A thumb must work a switch inside a toy's dry box from outside the wet belly, without letting water in. The box's floor is 1.5 mm thick with an 8 mm hole; heights are measured down from its underside. A ring-shaped boss of the belly closes up to 1.6 mm below the floor and can clamp what lies between. Its bore widens downward from about 7.8 to 8.0 mm and opens at the belly's outer face, 9 mm down. Inside runs a 3 mm push rod whose 5.4 mm head starts 1.3 mm above that underside; its tip rests 10.6 mm down and moves up 2 mm. The control must still be proud of the belly when fully pressed, and is pushed with up to 30 N. 100,000 a year.

One piece has to seal, flex and carry the thumb, so I press it in silicone, which folds easily and stays soft in water.

The seal is a flange, 11 mm across and 2 mm thick. The belly squeezes it to 1.6 mm, a fifth, so no glue is needed. A plug fills the floor's hole, and a bead 8.8 mm across snaps in above it to hold the boot during assembly.

Below the flange a bellows folds between 6.8 and 5.0 mm across, inside the belly's bore. Its walls are 0.7 mm thick measured level, and 0.6 mm square to their slope. It takes the 2 mm stroke by folding instead of stretching. The closed nose is 1 mm thick under the rod's tip, and the rod carries the 30 N, not the bellows. At rest the nose stands 2.6 mm out of the belly, so 0.6 mm is left when fully pressed. The mould parts on the flange's rim, and below it the cavity splits lengthwise into two halves, since its 5.0 mm throats could not slide past the core's 5.4 mm folds. The soft boot is then stripped off its core over the folds.

The part in CadQuery (millimetres):

```python
"""Switch boot. A beaded plug in the box's floor, a flange that the belly squeezes by a fifth, and a bellows over the push rod

Its nose stands 0.6 further out of the belly than the switch travels.
z runs up, and the underside of the box's floor lies at z = 20 (SUMP_Z)."""

import cadquery as cq

THIN = 1.5
SUMP_Z = 20
BUTTON_Z = 8.4
BUTTON_HOLE = 8
FLANGE_D = 11
FLANGE_T = 2
BOOT_NOSE = 1
BOOT_WALL = 0.7
FOLD_R = (3.4, 2.5)
FOLD_H = 1.4
ROD_D = 3
FOLDS = [(FOLD_R[k % 2], SUMP_Z - FLANGE_T - k * FOLD_H) for k in range(6)]

plug, flange, nose, under, over = BUTTON_HOLE / 2, FLANGE_D / 2, ROD_D / 2 + 0.1, SUMP_Z - FLANGE_T, SUMP_Z + THIN
outside = [(plug - 0.3, over + 1.1), (plug + 0.4, over + 0.4), (plug + 0.4, over), (plug + 0.1, over), (plug + 0.1, SUMP_Z), (flange, SUMP_Z),
           (flange, under), *FOLDS, (FOLD_R[1], BUTTON_Z + 0.6), (FOLD_R[1] - 0.6, BUTTON_Z), (0, BUTTON_Z)]
inside = [(0, BUTTON_Z + BOOT_NOSE), (nose, BUTTON_Z + BOOT_NOSE), *[(r - BOOT_WALL, z) for r, z in FOLDS[::-1]], (plug - 0.9, under + 1), (plug - 0.9, over + 1.1)]
boot = cq.Workplane("XZ").polyline(outside + inside).close().revolve(360, (0, 0, 0), (0, 1, 0))

result = boot
```
